Needed 400,000 times a year, this hub carries the rubber tyre of a small floor toy and turns at about 540 rpm, with up to 10.5 mN m when a child holds the wheel. Measured outward from the toy's middle, it goes on a plastic shaft end from 9.2 to 12.7 mm, 4 mm round with flats 3.3 mm apart; the gearbox wall ends at 9 mm, its pin pads, one of which faces the tyre, stand out to 9.6 mm, and the head's cheek begins at 14.5 mm. The tyre, 22 mm across, lies at 10.3 to 13.5 mm; unstretched it has a 17.5 mm bore with a groove 18.3 mm across at 11.9 mm, and it must stay on without glue.

The wheel must hold a tyre and grip a shaft, and both can be moulded into one ABS dish. The rim is 18 mm across, so the 17.5 mm tyre sits stretched. A ridge 0.4 mm high at 11.9 mm fills the tyre's groove and keeps it from walking off.

The rim starts flush with the tyre at 10.3 mm and ends at 13.9 mm, 0.6 mm from the cheek. Only the 6.2 mm hub reaches in to 9.2 mm, so any inward thrust meets the gearbox there and not at the rubber.

The socket is 0.08 mm smaller than the shaft end, both round and across the flats. It presses on, and the flats carry the torque. It is 3.65 mm deep, 0.15 mm more than the shaft needs, and a closed face hides the shaft. Web and rim are about 1.2 mm thick, so the dish cools evenly. The mould parts on the ridge.

The part in FreeCAD (millimetres):

```python
"""Wheel. A dished hub with a ridge round its rim that keeps the tyre on."""

import FreeCAD as App
import Part
from FreeCAD import Vector

WALL = 1.2
WHEEL_W = 4
WHEEL_Y = 9.9
RIM_D = 18
TYRE_INSET = 0.4  # on each side, so that with all of a wheel's play its rubber clears the gearbox's pin pads and the head's cheek
JOURNAL_D = 4
JOURNAL_FLATS = 3.3
JOURNAL_END = 12.7
BOX_HALF = 9
WHEEL_SEAT = BOX_HALF + 0.2  # the shoulder that a wheel is pressed against


def journal_flats(z, length, play=0.0):
    width = JOURNAL_FLATS + play
    end = Part.makeCylinder((JOURNAL_D + play) / 2, length, Vector(0, 0, z))
    return end.common(Part.makeBox(width, 2 * JOURNAL_D, length, Vector(-width / 2, -JOURNAL_D, z)))


r, inner, outer, middle, hub = RIM_D / 2, WHEEL_Y + TYRE_INSET, WHEEL_Y + WHEEL_W, WHEEL_Y + WHEEL_W / 2, JOURNAL_D / 2 + 1.1
points = [(0, WHEEL_SEAT), (hub, WHEEL_SEAT), (hub + 0.1, outer - WALL), (r - WALL - 0.1, outer - WALL), (r - WALL, inner), (r, inner),
          (r, middle - 0.6), (r + 0.4, middle), (r, middle + 0.6), (r, outer), (0, outer)]
profile = Part.Face(Part.makePolygon([Vector(x, 0, z) for x, z in points + points[:1]]))
wheel = profile.revolve(Vector(0, 0, 0), Vector(0, 0, 1), 360)
wheel = wheel.cut(journal_flats(WHEEL_SEAT, JOURNAL_END - WHEEL_SEAT + 0.15, -0.08))

result = wheel
Part.show(result)
```
